Dust on a 6 mm guide shaft must be wiped off before a carriage's rollers reach it. This cap holds an oiled felt, 10 x 6 x 5 mm, against the shaft's outer side at the carriage's end. From the shaft's axis, x outward and y up, the carriage's end face spans x = 4 to 21.5 mm and y = −4.5 to 19.5 mm. It has an M3 thread at (13, 8.7) and a 2.5 mm hole, 3 mm deep, at (16.5, 0.5). When the carriage runs into its bumper, a housing reaching out to x = 6 mm comes within 5.5 mm of that face. The felt is renewed by hand; 800 caps of this hand go out each year.

The cap is a thin shell with a pocket, boss and peg, which a simple two-part mould forms in one shot. Acetal stands the felt's oil.

It is 17.5 x 19 mm and 6 mm thick, but only 4 mm thick out to x = 6.5 mm, so the housing passes when the bumper gives. Behind the outer face it is hollow, with walls of about 1.5 mm and 1° of draft.

The felt's pocket is 6 mm wide, open toward the shaft and 4.2 mm deep. Beyond the step the 5 mm felt is therefore pinched by 0.8 mm against the carriage and stays put without glue; under the step the pocket breaks through. The pocket's closed end at x = 11.5 mm backs the felt against the shaft.

One countersunk M3 screw goes through a 6 mm boss, which keeps the shell from being crushed. A 2 mm long peg in the second hole stops the cap from turning, so a single screw is enough to change the felt.

The model, in CadQuery:

```python
"""Wiper cap right."""

import cadquery as cq

CLEARANCE = {3: 3.4, 4: 4.5, 5: 5.5}
SUNK_HEAD_D = 6.72  # ISO 10642 M3
LEAD_IN = 0.3
PROFILE_W = 45
EDGE_R = 0.5
GUIDE_Y = 16.5
GUIDE_Z = 28.5
HOUSING_W = PROFILE_W
CARRIAGE_W = 76
CARRIAGE_Z = 24
CHANNEL_W = 41
WIPER_CAP_T, WIPER_CAP_H, WIPER_CAP_R, WIPER_WALL, WIPER_ROOM, DRAFT = 6, 19, 2, 1.5, 4.2, 1
WIPER_X0, WIPER_X1, WIPER_Y0 = CHANNEL_W / 2 - GUIDE_Y, CARRIAGE_W / 2 - GUIDE_Y, CARRIAGE_Z - GUIDE_Z
WIPER_STEP_X, WIPER_STEP_Z = HOUSING_W / 2 + 0.5 - GUIDE_Y, 4  # passes the housing's corner, so that the bumper can give by 5
WIPER_SCREW = (13, 8.7)
WIPER_BOSS_D = 6
WIPER_PEG, WIPER_PEG_D, WIPER_PEG_L = (16.5, 0.5), 2.5, 2
FELT_X1 = 11.5
FELT_W = 6


def wiper_cap_outside():
    """The cap's drafted outer body with its step and the screw's countersink."""
    plan = (
        cq.Sketch()
        .rect(WIPER_X1 - WIPER_X0, WIPER_CAP_H)
        .vertices("<X or <Y")
        .fillet(EDGE_R)
        .reset()
        .vertices(">X and >Y")
        .fillet(WIPER_CAP_R)
        .reset()
    )
    step = (
        cq.Workplane("XZ")
        .polyline([(0, WIPER_STEP_Z), (WIPER_STEP_X, WIPER_STEP_Z), (WIPER_STEP_X + LEAD_IN, WIPER_CAP_T), (0, WIPER_CAP_T)])
        .close()
        .extrude(WIPER_CAP_H, both=True)
    )
    return (
        cq.Workplane("XY")
        .center((WIPER_X0 + WIPER_X1) / 2, WIPER_Y0 + WIPER_CAP_H / 2)
        .placeSketch(plan)
        .extrude(WIPER_CAP_T, taper=DRAFT)
        .cut(step)
        .faces(">Z")
        .workplane(origin=(*WIPER_SCREW, WIPER_CAP_T))
        .cskHole(CLEARANCE[3], SUNK_HEAD_D, 90)
    )


# hollow at the back
room_x0, room_x1 = WIPER_STEP_X + WIPER_WALL, WIPER_X1 - WIPER_WALL
room_y0, room_y1 = WIPER_Y0 + WIPER_WALL, WIPER_Y0 + WIPER_CAP_H - WIPER_WALL
felt_x, felt_y = FELT_X1 + WIPER_WALL, FELT_W / 2 + WIPER_WALL
room_plan = (
    cq.Sketch()
    .polygon([
        (felt_x, room_y0),
        (room_x1, room_y0),
        (room_x1, room_y1),
        (room_x0, room_y1),
        (room_x0, felt_y),
        (felt_x, felt_y),
        (felt_x, room_y0),
    ])
    .vertices()
    .fillet(WIPER_WALL)
    .reset()
)
room = cq.Workplane("XY").placeSketch(room_plan).extrude(WIPER_ROOM, taper=DRAFT)

# shallower under the step
shallow_h = WIPER_Y0 + WIPER_CAP_H - FELT_W / 2 - 2 * (WIPER_WALL + EDGE_R)
shallow_plan = cq.Sketch().rect(WIPER_STEP_X, shallow_h).vertices().fillet(1).reset()
shallow = (
    cq.Workplane("XY")
    .center(WIPER_X0 + WIPER_WALL + WIPER_STEP_X / 2, felt_y + EDGE_R + shallow_h / 2)
    .placeSketch(shallow_plan)
    .extrude(WIPER_STEP_Z - WIPER_WALL, taper=DRAFT)
)

# the felt's pocket, open toward the guide shaft
felt = cq.Workplane("XY").rect(2 * FELT_X1, FELT_W).extrude(WIPER_ROOM, taper=DRAFT)

boss = cq.Solid.makeCone(WIPER_BOSS_D / 2, WIPER_BOSS_D / 2 + 0.1, WIPER_ROOM, cq.Vector(*WIPER_SCREW, 0))
peg = cq.Solid.makeCone(
    WIPER_PEG_D / 2 - 0.1, WIPER_PEG_D / 2, WIPER_PEG_L + WIPER_ROOM, cq.Vector(*WIPER_PEG, -WIPER_PEG_L)
)

result = (
    wiper_cap_outside()
    .cut(room)
    .cut(shallow)
    .cut(felt)
    .union(boss)
    .faces(">Z")
    .workplane(origin=(*WIPER_SCREW, WIPER_CAP_T))
    .hole(CLEARANCE[3])
    .union(peg)
    .faces("<Z")
    .edges()
    .chamfer(LEAD_IN)
)
```
